- Floor and side walls of a rack power supply, 430 wide; 1,000 a year. Carries up to 7.5 kg, hung from its front or on feet. Indoors, earthed.
- Datum (mm): x from middle, y from front panel's face, z from underside.
- Front panel: back at y 5; M4 studs at x ±207, z 24.5, 52, 70.
- Rear panel: inside at y 242.5; M3 at x 0, ±120, z 9, and through the walls at y 235, z 20.5, 64.5. Gland nut, 30 across corners, at x 190, z 22.
- Cover: underside z 85.
- Left wall: 80 mm fans at y 81, 162.5, z 42.5; 4.8 mm screws, 71.5 square. They have 7 of room to shift inward, then lift out.
- Right wall: air outlet, 50 cm² or more.
- Boards, underside z 9, M3: (78,67) (-1.5,98.5) (-175,98) (-88.5,126) (-47,68) (66,124) (128,90) (153,126) (176,97); x 33, 59, 191 at y 14, 42.
- M4 upward: (-170,35.5) (-76,35.5) (-172,136) (-62,136) (-172,222) (-62,222) (-43,206) (35,173) (68,206) (-148,18.5) (-148,233.25) (193,122) (193,98).
- M5 upward: (60,147) (145,147). Feet, M5: (±160,55) (±160,231).

Nearly everything bolts to this part, so I make it from one sheet: 1 mm DC01 steel, turret-punched, folded and powder-coated, with the earth points masked. A tapped M4 thread would have less than two turns in 1 mm. The floor therefore has plain holes for clinched parts: 4.2 mm for board posts, 4 and 5 mm for studs, 6.4 mm for the foot nuts.

Apart from the rear edges of the walls, the edges are folded over by 15 mm. The front flanges take the panel's studs in 4.5 mm holes, the top ones carry the cover, and the rear lip of the floor takes the rear panel's screws.

Two flanges give way to neighbours. Above the fans the top flange is only 6 mm wide, so a fan needs only 5.5 mm of its 7 mm to clear it and lift out. At the gland the rear lip drops to 6 mm, below the nut.

The outlet is 30 × 12 staggered holes of 4.5 mm, 57 cm² together. They are small enough to keep fingers out.

The part in CadQuery (millimetres):

```python
"""Chassis."""

import cadquery as cq

PANEL_T = 5
CONTROL_Z = 24.5
CLEAR = {3: 3.4, 4: 4.5, 6: 6.6}
CLINCH_HOLE = {3: 4.2, 4: 5.4, 5: 6.4, 8: 10.5}  # for self-clinching nuts
CASE_W, CASE_D, CASE_H = 430, 245, 85
T, R = 1, 1  # sheet and inner bend radius
COVER_T = 1.5  # aluminium of cover and baffle, and its bend radius
BACK = CASE_D - COVER_T - T
FLANGE, RELIEF = 15, 1
FLANGE_X = CASE_W / 2 - 8
PANEL_STUDS = [(s * FLANGE_X, z) for s in (-1, 1) for z in (CONTROL_Z, 52, 70)]  # nutted from inside, on toothed washers that earth the panel
SIDE_SCREWS = [(CASE_D - 10, CASE_H / 2 + s * 22) for s in (-1, 1)]  # in both walls, for the rear panel
REAR_SCREWS = [(x, 9) for x in (-120, 0, 120)]
FEET = [(s * 160, y) for s in (-1, 1) for y in (55, 231)]
FAN = 80
FAN_PITCH = 71.5
FAN_BORE = 76.4
FAN_CLEAR = 5.2
FANS = [(y, CASE_H / 2) for y in (81, 162.5)]
FAN_SCREWS = [(y + a * FAN_PITCH / 2, z + b * FAN_PITCH / 2) for y, z in FANS for a in (-1, 1) for b in (-1, 1)]
LOW_FLANGE, FAN_SPAN = 6, (FANS[0][0] - FAN / 2 - 3, FANS[1][0] + FAN / 2 + 3)  # over the fans the flange is cut back, so that they lift out
VENT_D, VENT_PITCH, VENT_COUNT = 4.5, (6, 5.2), (30, 12)  # outlet in the right wall
VENT_Y = (PANEL_T + BACK) / 2
POST_HOLE = 4.2
MAIN_EARTH, LINK_POST = (78, 67), (-1.5, 98.5)
MAIN_HOLES = [MAIN_EARTH, LINK_POST, (-175, 98), (-88.5, 126), (-47, 68), (66, 124), (128, 90), (153, 126), (176, 97)]
CONTROL_AT = (125, 28)
CONTROL_HOLES = [(x, b * 14) for x in (-92, -66, 66) for b in (-1, 1)]
PRIMARY_AT = (-123, 76)
PRIMARY_TOE = 46
PRIMARY_STUDS = [(PRIMARY_AT[0] + s * 47, PRIMARY_AT[1] - 40.5) for s in (-1, 1)]
LANE_Y = 173
SECOND_X = -117
SECOND_Y = 179
SECOND_TOE = 47
SECOND_STUDS = [(SECOND_X + a * 55, SECOND_Y + b * 43) for a in (-1, 1) for b in (-1, 1)]
TRANSFORMER_AT, CHOKE_AT = (-4, LANE_Y), (68, 206)
TRANSFORMER_STUDS = [(TRANSFORMER_AT[0] + x, LANE_Y + y) for x, y in ((-39, 33), (39, 0))]  # clear of the straps
SHUNT_BOLTS = [(60, 147), (145, 147)]
GLAND_AT = (190, 22)
GLAND_ROOM = 18
CLIP_D = 10
CLIP_REACH = 8
CLIP_AT, EARTH_AT = (206, 122), (193, 98)
CLIP_STUD = (CLIP_AT[0] - CLIP_D / 2 - CLIP_REACH, CLIP_AT[1])
BAFFLE_X = -140
BAFFLE_GAP = 1
BAFFLE_HOLE_AT = 9.5
BAFFLE_LEGS = [(8, PRIMARY_AT[1] - PRIMARY_TOE - BAFFLE_GAP), (SECOND_Y + SECOND_TOE + BAFFLE_GAP, BACK - 3)]
BAFFLE_STUDS = [(BAFFLE_X + COVER_T - BAFFLE_HOLE_AT, sum(leg) / 2) for leg in BAFFLE_LEGS]
MOUNTS = [*PRIMARY_STUDS, *SECOND_STUDS, *TRANSFORMER_STUDS, CHOKE_AT]
FLOOR_STUDS = [*MOUNTS, *BAFFLE_STUDS, CLIP_STUD]
POSTS = MAIN_HOLES + [(CONTROL_AT[0] + x, CONTROL_AT[1] + y) for x, y in CONTROL_HOLES]


def block(low, high):
    """A box between two opposite corners."""
    size = [b - a for a, b in zip(low, high)]
    return cq.Workplane("XY", origin=low).box(*size, centered=False)


def vents():
    """Centres of the outlet holes, in y and z."""
    (dy, dz), (ny, nz) = VENT_PITCH, VENT_COUNT
    return [(VENT_Y + (i - (ny - 1) / 2 - j % 2 / 2) * dy, CASE_H / 2 + (j - (nz - 1) / 2) * dz) for i in range(ny) for j in range(nz)]


half, bend = CASE_W / 2, R + T
front, back = PANEL_T + bend, BACK - bend
lip = half - FLANGE

# floor, walls and top flanges
wrap = (
    block((-half, front, 0), (half, back, CASE_H)).edges("|Y").fillet(bend)
    .cut(block((T - half, front, T), (half - T, back, CASE_H - T)).edges("|Y").fillet(R))
    .cut(block((-lip, front, CASE_H - T), (lip, back, CASE_H)))
)

# the walls turn in behind the panel
low, high = bend + RELIEF, CASE_H - bend - RELIEF
walls = (
    block((-half, PANEL_T, low), (half, BACK + T, high)).edges("|Z and <Y").fillet(bend)
    .cut(block((T - half, PANEL_T + T, low), (half - T, BACK + T, high)).edges("|Z and <Y").fillet(R))
    .cut(block((-lip, PANEL_T, low), (lip, PANEL_T + T, high)))
)

# the floor turns up at both ends
end = lip - RELIEF
floor = (
    block((-end, PANEL_T, 0), (end, BACK, FLANGE)).edges("|X and <Z").fillet(bend)
    .cut(block((-end, PANEL_T + T, T), (end, BACK - T, FLANGE)).edges("|X and <Z").fillet(R))
)

chassis = wrap.union(walls).union(floor)

chassis = chassis.cut(
    block((LOW_FLANGE - half, FAN_SPAN[0], CASE_H - T), (LOW_FLANGE - half + FLANGE, FAN_SPAN[1], CASE_H))
)
chassis = chassis.cut(  # for the gland's nut
    block((GLAND_AT[0] - GLAND_ROOM, BACK - T, LOW_FLANGE), (GLAND_AT[0] + GLAND_ROOM, BACK, LOW_FLANGE + FLANGE))
)

chassis = chassis.cut(
    cq.Workplane("YZ", origin=(-half, 0, 0)).pushPoints(SIDE_SCREWS).circle(CLEAR[3] / 2).extrude(CASE_W)
)
for d, places in ((FAN_BORE, FANS), (FAN_CLEAR, FAN_SCREWS)):
    chassis = chassis.cut(cq.Workplane("YZ", origin=(-half, 0, 0)).pushPoints(places).circle(d / 2).extrude(T))
for d, places in ((POST_HOLE, POSTS), (4, FLOOR_STUDS + [EARTH_AT]), (5, SHUNT_BOLTS), (CLINCH_HOLE[5], FEET)):  # for clinched posts, studs and nuts
    chassis = chassis.cut(cq.Workplane("XY").pushPoints(places).circle(d / 2).extrude(T))
for d, y, places in ((CLEAR[4], PANEL_T, PANEL_STUDS), (CLINCH_HOLE[3], BACK - T, REAR_SCREWS)):
    chassis = chassis.cut(cq.Workplane("XZ", origin=(0, y, 0)).pushPoints(places).circle(d / 2).extrude(-T))
chassis = chassis.cut(
    cq.Workplane("YZ", origin=(half - T, 0, 0)).pushPoints(vents()).circle(VENT_D / 2).extrude(T)
)

result = chassis
```
